960 of these a year. A drone's motor plate is screwed to a printed nylon mount, and nylon creeps: the screws would go slack. This part must carry the clamping force past the nylon.

Measure from the plate's underside, downward. The mount has a 4.1 mm hole from there to 4.5 mm, then a 5.9 mm hole that is open below. An M2.5 × 8 cap screw comes up from below, its head 4.5 mm across, and needs 2.5 mm of its length in the plate. The holes are printed and scatter by a tenth or two; epoxy may fill the play.

Expect about 500 N of screw tension, and 5 N of upward rotor pull at each screw, which must reach the nylon. Wet and vibrating.

Nylon can't hold 500 N for years, so a metal path has to run from screw head to plate. I turn a flanged sleeve from 7075-T6, with shank and bore in one chucking; the flange is faced in a second.

It is 5.5 mm long, which leaves 2.5 mm of the M2.5 × 8 for the plate. The 3.8 mm shank and 2.7 mm bore leave 5.6 mm² of metal: 500 / 5.6 = 89 MPa.

The flange is 5.6 mm across and 0.7 mm thick. It seats the 4.5 mm head and bears up, through epoxy, against the nylon's shoulder, where 5 N over 11 mm² is under 0.5 MPa.

Round shank and flange, 0.15 mm of play is left for epoxy. The sleeve is potted while its screw draws it against the plate, so the print's scatter is filled sideways.

Lengthwise, a 1 mm flange would leave no play: the shank above it would be 4.5 mm long, and so is the nylon's hole. Where that prints 0.1 or 0.2 mm longer, the flange would meet the shoulder first, the sleeve would stop short of the plate, and the screw would press on nylon with 500 / 11.4 = 44 MPa. With the flange at 0.7 mm, the shank is 4.8 mm long. That leaves 0.1 to 0.5 mm for epoxy at the shoulder, and the preload stays in metal.

The part in CadQuery (millimetres):

```python
"""Plate sleeve. Is potted in the mount with epoxy while its screw draws it to the seated plate, which fills whatever play the print leaves.
The flange stays 0.3 mm clear of the nylon's shoulder, so the plate is clamped on metal, and no preload rests on nylon.
z = 0 is the flange's underside, where the screw's head sits; z points up, and the plate's underside lies at z = 5.5."""

import cadquery as cq

PLATE_SLEEVE_D, PLATE_SLEEVE_BORE, PLATE_SLEEVE_L, PLATE_SLEEVE_FLANGE = 3.8, 2.7, 5.5, (5.6, 0.7)

flange_d, flange_t = PLATE_SLEEVE_FLANGE

sleeve = (
    cq.Workplane("XY")
    .circle(PLATE_SLEEVE_D / 2)
    .extrude(PLATE_SLEEVE_L)
    .faces(">Z")
    .edges()
    .chamfer(0.15)
    .union(cq.Workplane("XY").circle(flange_d / 2).extrude(flange_t))
    .cut(cq.Workplane("XY").circle(PLATE_SLEEVE_BORE / 2).extrude(PLATE_SLEEVE_L))
)

result = sleeve
```
